This is the fixed half of a servo motor's power connection. Zero is the housing's flat top at the port's centre; x points to the motor's rear, z up.

The port is 12 across. M2 threads lie at (-4.2, ±12.3) for this part and at (-4.2, ±8.2) for the plug's screws, which pass through it. Four bought 1 mm pins with solder cups go at earth (-3.3, 0), U (0.5, -3.5), V (0.5, 0) and W (0.5, 3.5). Phase tips stand at z = 5.2, earth at 6.4, each within a 0.1 zone.

The plug's hood seats at z = 2.7. Its three-cornered nose stands 1.6 outside the contacts' triangle and reaches down to 1.3. Round it the hood is open up to 7.9, 2.8 outside the triangle (-5.2, -1.2), U, W. The hood's cable outlet, 16 wide, reaches down to 0.4 in front of the socket; its inner end runs from (-7.4, 6.9) to (-15.4, -7). O-rings of 1.2 cord must seal to housing and hood, the upper one staying put with the plug off. 220 V, 4.2 A, 13.5 A for seconds, 100 C. 60,000 a year.

Pins pressed in afterwards would leak and wander, so the socket is moulded round them in PBT-GF30. A collar on each pin locks it in 2 mm of plastic under the pocket.

The plate is 2.7 thick, which sets the hood's height, and its front is notched to clear the hood's outlet. A shroud 5 high with a wall of about 0.9 stands on it. Its pocket follows the nose with 0.15 of play and has a chamfered mouth, so the plug goes in one way only and is guided before a pin is touched. Below, a spigot 2.2 long centres the socket in the port and stands between solder cups and housing.

Each O-ring groove is 0.91 deep. The plate seats hard, so the 1.2 cord is always squeezed by 24%. The rings are stretched slightly round the grooves' inner walls, and that holds the upper one when the plug is away. Two countersunk holes take the socket's own screws, whose heads disappear under the plug.

CAD program (FreeCAD, mm):

```python
"""Power socket."""

import math
import FreeCAD as App
import Part
from FreeCAD import Vector

LEAD_IN = 0.4
PIN_D, PIN_UP, EARTH_PIN_UP, POCKET_FLOOR = 1, 4, 5.2, 2
CONTACT_D = 1.6
PIN_TAIL = POCKET_FLOOR + 2.3
NOSE_PLAY = 0.15
PLATE_R, BLEND_R = 1, 0.3
GROOVE_W = 1.5
GROOVE_H = 0.91
STRETCH = 0.2
POWER_PLATE_T = 2.7
POWER_PORT_D, POWER_SPIGOT_L, POWER_SINK, SHROUD_H = 12, 2.2, 1.5, 5
POWER_CONTACTS = {"PE": (-3.3, 0), "U": (0.5, -3.5), "V": (0.5, 0), "W": (0.5, 3.5)}
POWER_BAY = (-5.2, -1.2)
NOSE_OUT = 1.6
SHROUD_OUT = 2.65
ROOM_OUT = 2.8
POWER_SCREWS, POWER_CLEAR = [(-4.2, -8.2), (-4.2, 8.2)], 2.3
POWER_SOCKET_SCREWS, POWER_SINK_D = [(-4.2, -12.3), (-4.2, 12.3)], 4.6
POWER_PLATE = [(-14.2, -11.6), (-4.8, -15.8), (8.8, -11.8), (8.8, 5), (5.7, 11.2), (-4.8, 15.8), (-14.2, 11.6), (-6.6, 7.1), (-15.1, -7.5)]


def half_section(corners):
    """Half section of a round piece from its (diameter, z) corners."""
    points = [Vector(d / 2, 0, z) for d, z in corners]
    return Part.Face(Part.makePolygon(points + points[:1]))


def rounded_polygon(corners, r):
    points = [Vector(x, y, 0) for x, y in corners]
    edges, ends = [], []
    for k, corner in enumerate(points):
        back = (points[k - 1] - corner).normalize()
        ahead = (points[(k + 1) % len(points)] - corner).normalize()
        half = back.getAngle(ahead) / 2
        start = corner + back * (r / math.tan(half))
        middle = corner + (back + ahead).normalize() * (r / math.sin(half) - r)
        end = corner + ahead * (r / math.tan(half))
        edges.append(Part.Arc(start, middle, end).toShape())
        ends.append((start, end))
    outline = []
    for k, arc in enumerate(edges):
        outline += [arc, Part.LineSegment(ends[k][1], ends[(k + 1) % len(ends)][0]).toShape()]
    return Part.Face(Part.Wire(outline))


def round_triangle(corners, out, z=0):
    points = [Vector(x, y, z) for x, y in corners]
    edges = []
    for k, corner in enumerate(points):
        following = points[(k + 1) % len(points)]
        before, after = corner - points[k - 1], following - corner
        n1 = Vector(before.y, -before.x, 0).normalize()
        n2 = Vector(after.y, -after.x, 0).normalize()
        middle = (n1 + n2).normalize()
        edges.append(Part.Arc(corner + n1 * out, corner + middle * out, corner + n2 * out).toShape())
        edges.append(Part.LineSegment(corner + n2 * out, following + n2 * out).toShape())
    return Part.Wire(edges)


def drafted(corners, out, start, end, angle=0.5):
    """A round triangle that lies at the height start, and narrows toward the height end."""
    end_out = out - abs(end - start) * math.tan(math.radians(angle))
    return Part.makeLoft([round_triangle(corners, out, start), round_triangle(corners, end_out, end)], True, True)


POWER_TRIANGLE = [POWER_CONTACTS[net] for net in ("PE", "U", "W")]
ROOM_TRIANGLE = [POWER_BAY, *POWER_TRIANGLE[1:]]
POWER_FLOOR = -POWER_SINK


def pin_blank(up):
    """A pin's outside; it stands up from the pocket's floor, z = 0, and a collar keeps it in the plastic."""
    section = half_section([(0, up), (PIN_D - 0.6, up), (PIN_D, up - 0.4), (PIN_D, -0.7), (CONTACT_D, -0.7), (CONTACT_D, -1.2), (PIN_D, -1.2),
                            (PIN_D, -POCKET_FLOOR), (CONTACT_D, -POCKET_FLOOR), (CONTACT_D, -PIN_TAIL), (0, -PIN_TAIL)])
    return section.revolve(Vector(0, 0, 0), Vector(0, 0, 1), 360)


def pin_height(net):
    """Earth makes first and breaks last."""
    return EARTH_PIN_UP if net == "PE" else PIN_UP


def socket(plate, thickness, pocket, floor, contacts, screws, clear, own_screws, sink_d, body):
    """Plate and body, less the pocket with its lead-in, the pins, and the holes for the plug's screws and the socket's own."""
    moulding = rounded_polygon(plate, PLATE_R).extrude(Vector(0, 0, thickness))
    moulding = moulding.makeFillet(BLEND_R, [e for e in moulding.Edges if e.BoundBox.ZMin > thickness - 0.01])
    moulding = moulding.multiFuse(body).removeSplitter()
    moulding = moulding.cut(pocket)
    rim = max(moulding.Faces, key=lambda f: f.CenterOfMass.z)
    mouth = min(rim.Wires, key=lambda w: w.Length)
    moulding = moulding.makeChamfer(LEAD_IN, mouth.Edges)
    for net, (x, y) in contacts.items():
        moulding = moulding.cut(pin_blank(pin_height(net)).translated(Vector(x, y, thickness + floor)))
    for x, y in screws + own_screws:
        moulding = moulding.cut(Part.makeCylinder(clear / 2, thickness, Vector(x, y, 0)))
    for x, y in own_screws:
        moulding = moulding.cut(Part.makeCone(0, sink_d / 2, sink_d / 2, Vector(x, y, thickness - sink_d / 2)))
    return moulding


top, underside = POWER_PLATE_T + SHROUD_H, POWER_PLATE_T + POWER_FLOOR - POCKET_FLOOR
pocket = drafted(POWER_TRIANGLE, NOSE_OUT + NOSE_PLAY, top, POWER_PLATE_T + POWER_FLOOR)
# Shroud, and a spigot whose rim stands between the solder cups and the housing
shroud = drafted(POWER_TRIANGLE, SHROUD_OUT, POWER_PLATE_T, top)
spigot = half_section([(0, 0), (POWER_PORT_D - 0.2, 0), (POWER_PORT_D - 0.3, -POWER_SPIGOT_L), (POWER_PORT_D - 1.9, -POWER_SPIGOT_L), (POWER_PORT_D - 2, underside), (0, underside)])
spigot = spigot.revolve(Vector(0, 0, 0), Vector(0, 0, 1), 360)
moulding = socket(POWER_PLATE, POWER_PLATE_T, pocket, POWER_FLOOR, POWER_CONTACTS, POWER_SCREWS, POWER_CLEAR, POWER_SOCKET_SCREWS, POWER_SINK_D, [shroud, spigot])

# O-ring grooves toward housing and hood
groove = Part.makeCylinder((POWER_PORT_D + STRETCH) / 2 + GROOVE_W, GROOVE_H)
groove = groove.cut(Part.makeCylinder((POWER_PORT_D + STRETCH) / 2, GROOVE_H))
moulding = moulding.cut(groove)
down = Vector(0, 0, -GROOVE_H)
groove = Part.Face(round_triangle(ROOM_TRIANGLE, ROOM_OUT + GROOVE_W, POWER_PLATE_T)).extrude(down)
groove = groove.cut(Part.Face(round_triangle(ROOM_TRIANGLE, ROOM_OUT, POWER_PLATE_T)).extrude(down))
moulding = moulding.cut(groove)

result = moulding.removeSplitter()
Part.show(result)
```
